- The floor of a hanging toy: it ties two side walls together and carries the battery holder underneath.
- Datum: the centre of the underside.
- The walls are 2.5 mm thick, with bottom tabs 8.5 mm long centred 11.45 mm left and right. Each tab is split for a 2.2 mm countersunk screw from below, head 3.8 mm across.
- The holder, 31.5 mm wide, reaches 25.5 mm ahead of the datum and 32.5 mm behind it, and must lie flat on the underside. Two 2.2 mm tapping screws fix it from below, on the centre line, 11.5 mm ahead of and behind the datum.
- Front and rear panels stand 15 mm from the centre; moving feet pass 21 mm out at the sides.
- A child may pull down on the holder with 10 N.
- 20,000 a year; wood thickness varies by batch.

I use 2.5 mm plywood, laser-cut to 32.5 × 29.5 mm with 4 mm corners. That leaves 0.25 mm to each end panel, nearly 5 mm to the feet, and backs the holder's whole width.

The wall slots are 8.42 mm long, so they grip the 8.5 mm tabs by their ends. Nibs take up the sheet's variation across the slot. Screws then spread the split tabs.

Those screw heads would hold the holder off, so both slots are countersunk 4.6 mm wide at the underside. The slot is 2.6 mm wide, which leaves the head about 0.6 mm of wood to bear on at each side.

The holder's screws cut their own thread in 1.4 mm pilot holes through the full 2.5 mm. A tug midway between them puts 5 N on each. At the holder's rear end, 32.5 mm back, it levers about the front screw and draws the rear one with 10 × 44 / 23 = 19 N. At a cautious 14 N per millimetre of thread, the 2.5 mm of plywood holds 35 N. The pilots are drilled in a jig, from the same side as the countersinks.

CAD program (OpenSCAD, mm):

```openscad
// Base.

$fn = 96;

SIDES = [-1, 1];                // left, right
PLY = 2.5;
GRIP = 0.08;                    // a slot grips its tab by the ends, which are cut to size whatever the sheet's thickness
SLOT_EASE = 0.1;                // across the sheet it is easy, but for four nibs that a thick tab crushes
NIB_R = 1;
MID_TAB = 8.5;
PILOT_D = 1.4;
COUNTERSINK_D = 4.6;
INSIDE_W = 20.4;                // between the walls, for a 130 motor
WALL_X = (INSIDE_W + PLY) / 2;
BASE_W = 32.5;
BASE_L = 29.5;
BASE_R = 4;
FIXING_Y = 11.5;                // the holder's two screws
eps = 0.01;


// The slot, along Y, for a tab of this length.
module slot(length) {
    difference() {
        square([PLY + SLOT_EASE, length - GRIP], center = true);
        for (x = [-1, 1], y = [-1, 1])
            translate([x * (PLY - GRIP + 2 * NIB_R) / 2, y * length / 4])
                circle(NIB_R);
    }
}


difference() {
    linear_extrude(PLY)
        difference() {
            offset(r = BASE_R)
                square([BASE_W - 2 * BASE_R, BASE_L - 2 * BASE_R], center = true);
            for (side = SIDES)
                translate([side * WALL_X, 0])
                    slot(MID_TAB);
        }
    for (y = [-FIXING_Y, FIXING_Y])
        translate([0, y, -eps])
            cylinder(h = PLY + 2 * eps, d = PILOT_D);
    for (side = SIDES)
        translate([side * WALL_X, 0, -eps])
            cylinder(h = COUNTERSINK_D / 2 + eps, r1 = COUNTERSINK_D / 2 + eps, r2 = 0);
}
```
